Main structure of a 300 mm robot wheel, 46 thick. Two side segments fold on it; a shoe closes each end. Datum: wheel centre, inner face z = 0, y along the piece. Features repeat after a half turn.

- Back plate 87.4 × 215.8 × 2.5 fits in at z = 0; twelve 2.9 mm screws at x = ±39, y = ±16, ±49, ±80.
- Segment hinges: x = ±46, z = 19; pins 4 × 45, their last 5 mm in the shoes; segment knuckles at |y| = 78 to 93.
- Shoes: seat at |y| = 110; socket 44.4 wide, z = 10 to 30.3, 26.5 deep; 4.2 mm screw at |y| = 129.
- Hexagonal cover plate, 76 over corners, z = 41 to 44; M4 screws at (±33, 0) clamp through to the back plate's 13 mm bosses, which end at z = 8.5.
- Servos inside, |x| to 28, |y| to 35, z to 40; horn and the rod's end on it swing within x = −38 to 17, y = 37 to 57, above z = 19; the rod passes over its seat and, above z = 32, out past x = −38 to the segment.
- Rod seat, |y| = 48 to 53, z = 18 to 33, pushes 1.5 kN toward +x at x = −16.
- Ground presses a segment on either side, at y = 0, with up to 2.5 kN.
- Outdoors; 60 a year.

This is a hollow beam with hinges, sockets and windows, needed 60 times a year: sintered PA12, open at the back so that powder and servos pass.

The section is a gable with 1.8 mm walls, rising from the hinges to a ridge at z = 45. The middle widens into a box for the servos, with a hexagonal recess for the cover plate. Posts of 11 mm carry the M4 clamping force through the hollow.

Each hinge has two knuckles, 10 mm across, one on either side of the segment's, so the pin works in double shear. Pin holes are sintered small and reamed to 3.97 mm for a press fit.

Behind the rod seat stands a solid buttress: 1,500 N on 5 × 15 mm is 20 MPa. A web ties it to the hinge, and a sill under the window to the middle box. Ribs at y = 0 back the sides where the segments press.

The ends are tenons 44 × 20 mm, 26 mm long. They carry the shoes' loads by shape, and the screw only retains.

The model, in build123d:

```python
"""Spoke."""

import math
from build123d import *

WHEEL_T = 46
SPOKE_END = 110
HINGE_X, HINGE_Z = 46, 19
HINGE_GAP = 0.2
RIDGE_Z = 45
SPOKE_WALL = 1.8
STRUT_T = 3
KNUCKLE_R = 5
KNUCKLE_Y = (66, 78, 92)  # spoke's inner knuckle, then the segment's
KNUCKLE_PLAY = 0.45
PIN_DEPTH = 40
BUSH_FLANGE = 1
PIN_HOLE = 3.97
BOSS_X, BOSS_Y, BOSS_Z = 40, 37, 44
HEXAGON_R, HEXAGON_T = 38, 3
WINDOW_X, WINDOW_Y = (-38, 17), 57
BACK_T = 2.5
BACK_SCREWS = [(x, s * y) for x in (-39, 39) for y in (16, 49, 80) for s in (-1, 1)]
TENON_X, TENON_Y, TENON_Z = 22, 136, (10, 30)
SHOE_SCREW_Y = 129
HORN_Y = (38.5, 46)
SLEEVE_FLANGE = 2
ROD_Y = HORN_Y[1] + SLEEVE_FLANGE + 0.15
ROD_SEAT_T, ROD_SEAT_BACK, ROD_SEAT_FLOOR = 5, -16, 18
SEAT_BED = [(-36.5, 10), (0, 10), (0, 24), (-15, 33), (-21, 33), (-36.5, 23)]  # the spoke's buttress behind that seat
SEAT_WEB, SEAT_WEB_T, SILL_Y = [(-HINGE_X, WINDOW_Y), (-10, WINDOW_Y), (-HINGE_X, 100)], 4, 28  # a web ties it to the hinge, and a sill under the window to the boss
DOG_SOCKET_D = 13
DOG_SOCKET_H = 8.5
HUB_SIDE_HOLES = [(-33, 0), (33, 0)]
BOND = 0.15
PILOT = {2.2: 1.7, 2.9: 2.3, 4.2: 3.3}  # holes for thread-forming screws
CUT = Mode.SUBTRACT


def block(x, y, z, mode=Mode.ADD):
    """A box between two values on each axis."""
    with Locations((sum(x) / 2, sum(y) / 2, sum(z) / 2)):
        Box(abs(x[1] - x[0]), abs(y[1] - y[0]), abs(z[1] - z[0]), mode=mode)


def rounds(d, places, span, mode=Mode.ADD, along="z"):
    """Bosses or holes along an axis, at places on the two other axes."""
    middle = sum(span) / 2
    points = [{"x": (middle, a, b), "y": (a, middle, b), "z": (a, b, middle)}[along] for a, b in places]
    with Locations(*points):
        Cylinder(d / 2, abs(span[1] - span[0]), rotation={"x": (0, 90, 0), "y": (90, 0, 0), "z": (0, 0, 0)}[along], mode=mode)


def outline(points, plane=Plane.XY):
    with BuildSketch(plane) as sketch:
        with BuildLine():
            Polyline(*points, close=True)
        make_face()
    return sketch.sketch


def across(points, y, mode=Mode.ADD):
    """Extrudes a section of (x, z) between two values of Y."""
    extrude(outline(points, Plane.XZ.offset(-y[0])), y[1] - y[0], dir=(0, 1, 0), mode=mode)


def gable(inset):
    """The spoke's section; inset by a wall it is the room inside, open at the back."""
    x, drop, back = HINGE_X - HINGE_GAP - inset, inset * 1.16, -1 if inset else 0
    eave = HINGE_Z - drop + inset * (RIDGE_Z - HINGE_Z) / HINGE_X
    return [(-x, back), (x, back), (x, eave), (2, RIDGE_Z - drop), (-2, RIDGE_Z - drop), (-x, eave)]


wall, hinges = SPOKE_WALL, [(-HINGE_X, HINGE_Z), (HINGE_X, HINGE_Z)]
first, second, third = KNUCKLE_Y
with BuildPart() as room:
    across(gable(wall), (wall - SPOKE_END, SPOKE_END - wall))
    block((wall - BOSS_X, BOSS_X - wall), (wall - BOSS_Y, BOSS_Y - wall), (0, BOSS_Z - HEXAGON_T))
    rounds(7, BACK_SCREWS, (BACK_T, BOSS_Z), CUT)
    for x, y in BACK_SCREWS:
        block((x, math.copysign(HINGE_X, x)), (y - 1, y + 1), (BACK_T, HINGE_Z + 4), CUT)
    for x, y in HUB_SIDE_HOLES:  # posts for the M4 screws, and ribs from them to the sides, clear of the back plate's bosses
        rib, side = (y - STRUT_T, y + STRUT_T), math.copysign(HINGE_X, x)
        rounds(11, [(x, y)], (DOG_SOCKET_H, BOSS_Z), CUT)
        block((x, side), rib, (DOG_SOCKET_H, HINGE_Z + 4), CUT)
        block((x + math.copysign(DOG_SOCKET_D / 2 + 0.3, x), side), rib, (BACK_T, DOG_SOCKET_H), CUT)
    for s in (-1, 1):
        block((-HINGE_X, HINGE_X), (s * WINDOW_Y, s * (WINDOW_Y + wall)), (BACK_T, RIDGE_Z), CUT)
        rounds(2 * KNUCKLE_R + 5, hinges, (s * WINDOW_Y, s * SPOKE_END), CUT, "y")
        extrude(outline([(s * x, s * y) for x, y in SEAT_WEB], Plane.XY.offset(HINGE_Z)), SEAT_WEB_T, dir=(0, 0, -1), mode=CUT)
        block((-s * HINGE_X, s * SEAT_BED[0][0]), (s * SILL_Y, s * WINDOW_Y), (SEAT_BED[0][1], RIDGE_Z), CUT)
        block((2.5 - TENON_X, TENON_X - 2.5), (s * 100, s * (SHOE_SCREW_Y - 6)), (TENON_Z[0] + 2.5, TENON_Z[1] - 2.5))
        for x in (-TENON_X + 1.25, TENON_X - 1.25):  # ribs behind the tenon
            block((x - 0.75, x + 0.75), (s * WINDOW_Y, s * SPOKE_END), (BACK_T, RIDGE_Z), CUT)
with BuildPart() as spoke:
    across(gable(0), (-SPOKE_END, SPOKE_END))
    block((-BOSS_X, BOSS_X), (-BOSS_Y, BOSS_Y), (0, BOSS_Z))
    block((-3, 3), (-BOSS_Y, BOSS_Y), (BOSS_Z, WHEEL_T), CUT)
    block((-TENON_X, TENON_X), (-TENON_Y, TENON_Y), TENON_Z)
    chamfer([e for group in (0, -1) for e in spoke.edges().group_by(Axis.Y)[group]], 1)
    add(room.part, mode=CUT)
    with BuildSketch(Plane.XY.offset(BOSS_Z - HEXAGON_T)):
        RegularPolygon(HEXAGON_R + 0.4, 6)
    extrude(amount=HEXAGON_T + 2, mode=CUT)
    for s in (-1, 1):
        block([s * x for x in WINDOW_X], (s * BOSS_Y, s * WINDOW_Y), (HINGE_Z + 2, WHEEL_T), CUT)
        rounds(2 * KNUCKLE_R, hinges, (s * first, s * SPOKE_END), along="y")
        rounds(2 * KNUCKLE_R + 0.8, hinges, (s * (second - KNUCKLE_PLAY), s * (third + BUSH_FLANGE + KNUCKLE_PLAY)), CUT, "y")
        rounds(PIN_HOLE, hinges, (s * (SPOKE_END - PIN_DEPTH), s * SPOKE_END), CUT, "y")
        across([(s * x, z) for x, z in SEAT_BED], sorted((s * ROD_Y, s * (WINDOW_Y + wall))))
        block((s * WINDOW_X[0], s * (ROD_SEAT_BACK + BOND)), (s * ROD_Y, s * (ROD_Y + ROD_SEAT_T + BOND)), (ROD_SEAT_FLOOR - BOND, WHEEL_T), CUT)
    rounds(PILOT[2.9], BACK_SCREWS, (0, 11), CUT)
    rounds(4.5, HUB_SIDE_HOLES, (0, BOSS_Z), CUT)
    rounds(PILOT[4.2], [(0, -SHOE_SCREW_Y), (0, SHOE_SCREW_Y)], TENON_Z, CUT)

result = spoke.part
```
